Sheet for the outer ring of a servo motor's stator. The ring closes the magnetic path round six wound teeth and passes their heat and torque to the frame. All sizes are from the motor's axis.

1. Frame: aluminium, bore 68 ±0.015; the ring must stay tight in it at 80 °C.
2. Teeth: six, every 60° from 0°, 10 wide, with tips at radius 26.98. They arrive as one star, pushed in along the axis with the coils on.
3. Coils: their outer faces lie flat at 25.4 from the axis, 27.3 wide, one per tooth. Slot liners of 0.25 mm lap these faces, out to 25.45, and reach 14.3 to each side of the tooth's middle, where they bend inward with an outer radius of 0.55.
4. A dowel of 3 mm, centred at radius 33.6 and 300°, locks the ring to the frame against 3 N m.
5. The field alternates at 100 Hz. Half of each tooth's flux passes through the ring on either side.
6. The finished pack is 32 long and has 64 sheets: 384,000 a year.

At 100 Hz a 0.5 mm sheet of M400-50A keeps iron loss modest at a fair price. This quantity pays for a progressive stamping tool, and the strip's bonding varnish lets the pack be baked solid.

The outside is 68.1, which is 0.1 tight in the frame; about 0.05 is lost at 80 °C. The window is a hexagon with flats at 25.5, just clear of the coils and their liners, so the ring is thickest behind the teeth. At the corners, rounded by 2 mm, 4.9 mm of iron remains, close to half a tooth's width.

Each tooth has a seat 10.15 wide with its floor at radius 27. The 0.02 at the tip lets the star slide in, yet adds hardly any air to the magnetic path.

The dowel's notch, 3.15 wide, lies behind a tooth, where the ring has 7 mm to spare. About 5 mm is left under it.

The part in CadQuery (millimetres):

```python
"""Yoke lamination."""

from math import cos, radians, sin
import cadquery as cq

SHEET = 0.5
TEETH = 6
STATOR_D = 68
SHRINK_FIT = 0.1
STATOR_KEY = (3, 20)
STATOR_KEY_R = 33.6
STATOR_KEY_ANGLE = 300
NOTCH_PLAY = 0.15
TOOTH_W = 10
YOKE_FLAT = 25.5
TOOTH_TIP = 27
TOOTH_PLAY = 0.15
SLOT_R = 2


def polar(r, angle):
    return r * cos(radians(angle)), r * sin(radians(angle))


def key_slot(width, toward):
    """A slot with its round end at the stator's key; it runs outward (+1) or inward (-1)."""
    return (
        cq.Workplane("XY")
        .moveTo(*polar(STATOR_KEY_R + toward * 2, STATOR_KEY_ANGLE))
        .slot2D(4 + width, width, STATOR_KEY_ANGLE)
        .extrude(SHEET)
    )


room = (
    cq.Workplane("XY")
    .polygon(TEETH, 2 * YOKE_FLAT / cos(radians(180 / TEETH)))
    .extrude(SHEET)
    .edges("|Z")
    .fillet(SLOT_R)
    .rotate((0, 0, 0), (0, 0, 1), 30)
)

seat = (
    cq.Workplane("XY")
    .box(4, TOOTH_W + TOOTH_PLAY, SHEET, centered=(True, True, False))
    .edges("|Z")
    .fillet(0.3)
    .translate((-2, 0, 0))
)

sheet = (
    cq.Workplane("XY")
    .circle((STATOR_D + SHRINK_FIT) / 2)
    .extrude(SHEET)
    .cut(key_slot(STATOR_KEY[0] + NOTCH_PLAY, 1))
    .cut(room)
    .polarArray(TOOTH_TIP, 0, 360, TEETH)  # seats of the teeth
    .eachpoint(lambda loc: seat.val().moved(loc), combine="cut")
)

result = sheet
```
